Link the turning hub of a camera head to the rail that carries the camera. Origin is the tilt axis on the hub's flat face, which is 52 mm across; x points outward, y forward, z up. The hub has a 24 mm spigot, 4.5 mm high, and four M4 threads on an 18 mm radius at 45 degrees. The rail lies against this part's outer face, from y -120 to -20 and z -78 to -50, with M4 threads at y -33 and -61, z -64. Users must be able to set it 12 mm higher. Camera and a push together put 120 N on the shelf, 63 mm outward and 102 mm behind the axis. Ahead of y 35 the space stays free for keys. Painted finish expected, indoor use, 400 a year.

The load hangs 60 mm outside this plate, so it bends the plate sideways as well as turning it. I mill it from 6061 plate, 5 mm thick, and make it wide where the bending is.

The outline is a 25 mm radius around the hub, with straight tangents running down to a long foot from y -75 to 12. Just below the hub's seat the plate is about 75 mm wide. There 120 x 60.5 = 7300 N mm gives 23 MPa. The front edge never passes y 25, so the keys' space stays free.

A 24 mm bore centres it on the spigot. The hub screws are countersunk from outside and the rail screws from the hub's side, so no head stands out on either face. A second pair of rail holes, 12 mm above the first, gives the higher setting without another part.

CAD program (build123d, mm):

```python
"""Arm, drawn lying on its hub side: here x points forward, y up and z outward."""

from math import acos, atan2, cos, degrees, hypot, radians, sin, tan
from build123d import *

CLEAR = {2: 2.2, 2.5: 2.7, 3: 3.4, 4: 4.5, 5: 5.5, 6: 6.6}
CSK = {2: 3.8, 2.5: 4.7, 4: 8.96, 5: 11.2}       # heads of ISO 7046 (M2, M2.5) and ISO 10642
LEAD_IN = 0.4


def ring(count, radius, start=0.0):
    return [(radius * cos(radians(start + 360 * k / count)), radius * sin(radians(start + 360 * k / count))) for k in range(count)]


def polar(radius, angle, centre=(0, 0)):
    return centre[0] + radius * cos(radians(angle)), centre[1] + radius * sin(radians(angle))


HUB_SPIGOT = 24
HUB_SCREWS = ring(4, 18, 45)
ARM_T = 5
ARM_R = 25
ARM_REAR = -75
ARM_FRONT = 12
RAIL_TOP = -50
RAIL_LOW = -78
RAIL_MID = (RAIL_TOP + RAIL_LOW) / 2
RAIL_HOLES = [(-33 - 14 * k, RAIL_MID) for k in range(4)]   # the rail's threads; its spare two let it be set 14 mm further forward
RAIL_SCREWS = RAIL_HOLES[::2]                    # their tips stand 4 mm out of the rail
ARM_HOLES = [(y, z + rise) for rise in (0, 12) for y, z in RAIL_SCREWS]   # the upper pair raises it


def bore(diameter, depth, mouth=0.0, point=0.0):
    """A hole from z = 0 downward, with a 90 degree mouth of that diameter; point: the diameter of the drill whose tip ends it."""
    rows = [(0, 0), (mouth / 2, 0), (diameter / 2, (diameter - mouth) / 2)] if mouth else [(0, 0), (diameter / 2, 0)]
    rows += [(diameter / 2, -depth)] + [(point / 2, -depth)] * (0 < point < diameter) + [(0, -depth - point / 2 / tan(radians(70)))]
    with BuildPart() as hole:
        with BuildSketch(Plane.XZ):
            Polygon(*rows, align=None)
        revolve(axis=Axis.Z)
    return hole.part


def places(plane, points):
    return [plane.location * Pos(*point) for point in points]


def facing_down(z):
    """Its points are (y, x)."""
    return Plane.YX.offset(-z)


def swapped(points):
    return [(b, a) for a, b in points]


def tangent(point, centre, radius, side):
    """Where a line from the point touches the circle."""
    way, far = degrees(atan2(point[1] - centre[1], point[0] - centre[0])), hypot(point[0] - centre[0], point[1] - centre[1])
    return polar(radius, way + side * degrees(acos(radius / far)), centre)


def arm_outline():
    rear, front = (ARM_REAR, RAIL_TOP), (ARM_FRONT, RAIL_LOW)
    a, b = tangent(rear, (0, 0), ARM_R, -1), tangent(front, (0, 0), ARM_R, 1)
    with BuildSketch() as outline:
        with BuildLine():
            Polyline(a, rear, (ARM_REAR, RAIL_LOW), front, b)
            ThreePointArc(b, (0, ARM_R), a)
        make_face()
        fillet(outline.vertices().filter_by(lambda v: v.Y < RAIL_TOP + 1), 2)
    return outline.sketch


with BuildPart() as arm:
    extrude(arm_outline(), ARM_T, dir=(0, 0, 1))
    with Locations(facing_down(0)):
        add(bore(HUB_SPIGOT, ARM_T, HUB_SPIGOT + 2 * LEAD_IN), mode=Mode.SUBTRACT)
    with Locations(*places(Plane.XY.offset(ARM_T), HUB_SCREWS), *places(facing_down(0), swapped(ARM_HOLES))):
        CounterSinkHole(CLEAR[4] / 2, CSK[4] / 2, ARM_T, 90)

result = arm.part
```
